A gauge's electronics need a splash-proof (IP44) housing that a technician can open with a screwdriver. Heights run from a steel shoulder 48 mm across. Above it the steel body has a groove 41.6 mm in diameter and 3 mm high, then a 43.8 mm land up to 5 mm. A keyway 8 mm wide at 90° cuts in to radius 17.5. A can 43.2 mm across follows, with screw heads up to 29 mm. The cable, 4.7 mm over its jacket and 5.3 mm over a sleeve further out, leaves at 0°, 29.5 mm up, and is already soldered in. Nothing may pass 63 mm in height or 35 mm from the axis. It sees 2 Nm of twist, tugs on the cable and 0 to 60 °C. 2,000 a year, from a mould without side cores.

Since the cable is already soldered, the cover has to close round it. It splits along the axis through the cable's hole, which also lets a straight-opening mould form that hole. Polypropylene survives folding, so one moulding holds both halves on a 0.3 mm film hinge.

Two screws, 13 mm either side of the cable, draw the halves together. A 2.8 mm bead of 41.6 mm bore meets the groove's floor while the seam is still 0.2 mm open, so the screws clamp the steel. The upper screw's lug reaches up to 46 mm, within the cover's height of 49 mm.

A key 7.9 mm wide shares the twist with the clamped bead's friction. It is on the rear half, which goes on straight; a half swinging on the hinge would jam it. Three ridges of 4.2 mm bore grip the jacket, and the mouth is 5.6 mm for the sleeve. A lip, 0.9 mm thick, laps the seam against splashes. Walls are 2 mm, with 0.6° of draft.

CAD program (CadQuery, mm):

```python
"""Cover. Moulded open in one piece, and folded shut round the body."""

import cadquery as cq

BAND_D = 48
COVER_Z = 37
SLOT_R = 1.5
COVER_H, WALL, COVER_FILLET, DRAFT = 49, 2, 1, 0.6
SEAM_GAP = 0.2  # still open when the bead touches, so that the screws clamp the body
BEAD_BORE, BEAD_H = 41.6, 2.8  # clamped on the groove's floor, and wedged between its flanks by the draft
KEY_W, KEY_Y = 7.9, 17.6
LAP_T, LAP_H, PLAY = 0.9, 1.2, 0.05  # splash lip in the seam
RIB_X, RIB_FILLET, FILM_T, FILM_R = 26, 0.5, 0.3, 0.5
LUG_X, LUG_FOOT_X, LUG_T, EAR_R = 30.5, 25, 1.2, 3.6
CABLE_Z, COLLAR_D, COLLAR_BORE = 66.5, 11, 5.6
GRIP_D, GRIP_R, GRIP_X, GRIP_PITCH, GRIP_COUNT = 4.2, 0.8, 24.7, 1.8, 3  # ridges squeeze the bare jacket by 11%, or 15% with the seam shut
SCREW_X, SCREW_SPAN, BOSS_D, FRONT_BOSS_H = 26.5, 26, 6.4, 5.5
WEB_T, WEB_STEP, HOOP_D, HOOP_W = 1.3, 0.5, 13.4, 2
SCREW_CLEAR = 3.3
SCREW_PILOT = 2.3
REAR_BOSS_H = 8
FOOT = (True, False)
SEAM = cq.Plane.XY(origin=(0, 0, SEAM_GAP / 2))
ROOM_D, ROOM_H = BAND_D - 2 * WALL, COVER_H - WALL - BEAD_H
COLLAR_Y, RIB_L = CABLE_Z - COVER_Z, COVER_H - COVER_FILLET
BOSSES = [(SCREW_X, COLLAR_Y + side * SCREW_SPAN / 2) for side in (-1, 1)]


def cover_form(boss_h):
    """The solid outside of a half cover. It lies on its seam, with the gauge's axis along y."""
    collar = cq.Workplane("YZ", origin=(0, COLLAR_Y, 0)).circle(COLLAR_D / 2).extrude(LUG_X)  # cable collar
    hoop = cq.Workplane("YZ", origin=(SCREW_X - HOOP_W / 2, COLLAR_Y, 0)).circle(HOOP_D / 2).extrude(HOOP_W)
    envelope = cq.Workplane(SEAM).rect(2 * LUG_X, COVER_H, centered=FOOT).extrude(BAND_D / 2, taper=DRAFT)
    form = (
        cq.Workplane("ZX")
        .circle(BAND_D / 2)
        .extrude(COVER_H)
        .union(collar)
        .union(hoop)
        .intersect(envelope)
    )
    form = form.faces(">Y").edges("not %LINE").fillet(COVER_FILLET)

    # screw lug and hinge rib
    root, tip = (BAND_D - WALL) / 2, SCREW_X + EAR_R
    (_, low), (_, high) = BOSSES
    lug = (
        cq.Sketch()
        .polygon([(root, 0), (LUG_FOOT_X, 0), (tip, low - EAR_R / 2), (tip, high + EAR_R), (root, high + EAR_R), (root, 0)])
        .vertices(">X")
        .fillet(EAR_R)
    )
    rib = cq.Workplane(SEAM).moveTo(-RIB_X, 0).rect(RIB_X - root, RIB_L, centered=False).extrude(LUG_T, taper=DRAFT)
    form = form.union(cq.Workplane(SEAM).placeSketch(lug).extrude(LUG_T, taper=DRAFT)).union(rib)
    form = form.edges(cq.selectors.NearestToPointSelector((-RIB_X, RIB_L / 2, LUG_T))).fillet(RIB_FILLET)

    bosses = cq.Workplane(SEAM).pushPoints(BOSSES).circle(BOSS_D / 2).extrude(boss_h, taper=DRAFT)
    web = (  # web from boss to boss
        cq.Workplane(SEAM)
        .moveTo(SCREW_X, COLLAR_Y)
        .rect(WEB_T, SCREW_SPAN)
        .extrude(boss_h - WEB_STEP, taper=DRAFT)
    )
    wall_webs = (  # webs to the wall
        cq.Workplane(SEAM)
        .pushPoints([(x - BOSS_D / 2, y) for x, y in BOSSES])
        .rect(BOSS_D, WEB_T)
        .extrude(boss_h - WEB_STEP, taper=DRAFT)
    )
    return form.union(bosses).union(web).union(wall_webs)


def cover_shell(boss_h, screw_hole, keyed=False):
    """What both halves share: room, bead, cable channel and screw holes."""
    envelope = (
        cq.Workplane("XY")
        .moveTo(0, BEAD_H)
        .rect(BAND_D, ROOM_H, centered=FOOT)
        .extrude(BAND_D / 2, taper=DRAFT)
    )
    room = cq.Workplane("ZX").circle(ROOM_D / 2).extrude(COVER_H).intersect(envelope)
    room = room.faces(">Y").edges("not %LINE").fillet(WALL / 4)

    bead = cq.Workplane("ZX").circle(BEAD_BORE / 2).extrude(2 * BEAD_H)
    if keyed:
        key = (
            cq.Workplane("ZX")
            .moveTo(KEY_Y + KEY_W / 2, 0)
            .rect(KEY_W, KEY_W)
            .extrude(2 * BEAD_H)
            .edges("|Y")
            .fillet(SLOT_R)
        )
        bead = bead.cut(key)
    channel = (
        cq.Workplane("YZ", origin=(SCREW_X - COLLAR_D / 2, COLLAR_Y, 0))
        .circle(COLLAR_BORE / 2)
        .extrude(COLLAR_D)
    )
    room = room.union(bead).union(channel)
    for i in range(GRIP_COUNT):
        x = GRIP_X + (i - (GRIP_COUNT - 1) / 2) * GRIP_PITCH
        ridge = cq.Solid.makeTorus(GRIP_D / 2 + GRIP_R, GRIP_R)
        room = room.cut(cq.Workplane(obj=ridge.moved(cq.Location((x, COLLAR_Y, 0), (0, 90, 0)))))

    holes = cq.Workplane(SEAM).pushPoints(BOSSES).circle(screw_hole / 2).extrude(boss_h, taper=DRAFT)
    return cover_form(boss_h).cut(room).cut(holes)


def front_half():
    rebate = (  # rebate for the splash lip
        cq.Workplane(SEAM)
        .moveTo(0, BEAD_H + PLAY)
        .rect(ROOM_D + 2 * (LAP_T + PLAY), ROOM_H + LAP_T, centered=FOOT)
        .extrude(LAP_H + PLAY)
    )
    return cover_shell(FRONT_BOSS_H, SCREW_CLEAR).cut(rebate)


def rear_half():
    lip = (  # splash lip
        cq.Workplane(SEAM)
        .moveTo(0, BEAD_H + 2 * PLAY)
        .rect(ROOM_D + 2 * LAP_T, ROOM_H - 2 * PLAY + LAP_T, centered=FOOT)
        .extrude(-LAP_H)
        .cut(cq.Workplane(SEAM).rect(ROOM_D, BEAD_H + ROOM_H, centered=FOOT).extrude(-LAP_H))
        .cut(cq.Workplane(SEAM).moveTo(ROOM_D / 2, COLLAR_Y).rect(COLLAR_BORE, COLLAR_BORE).extrude(-LAP_H))
    )
    return cover_shell(REAR_BOSS_H, SCREW_PILOT, keyed=True).union(lip).mirror("XY")


film_outer, film_inner = FILM_R + FILM_T / 2, FILM_R - FILM_T / 2
film = (  # film hinge
    cq.Workplane("XZ", origin=(PLAY - RIB_X, 0, 0))
    .moveTo(0, film_outer)
    .threePointArc((-film_outer, 0), (0, -film_outer))
    .lineTo(0, -film_inner)
    .threePointArc((-film_inner, 0), (0, film_inner))
    .close()
    .extrude(-RIB_L)
)

result = front_half().union(film).union(rear_half())
```
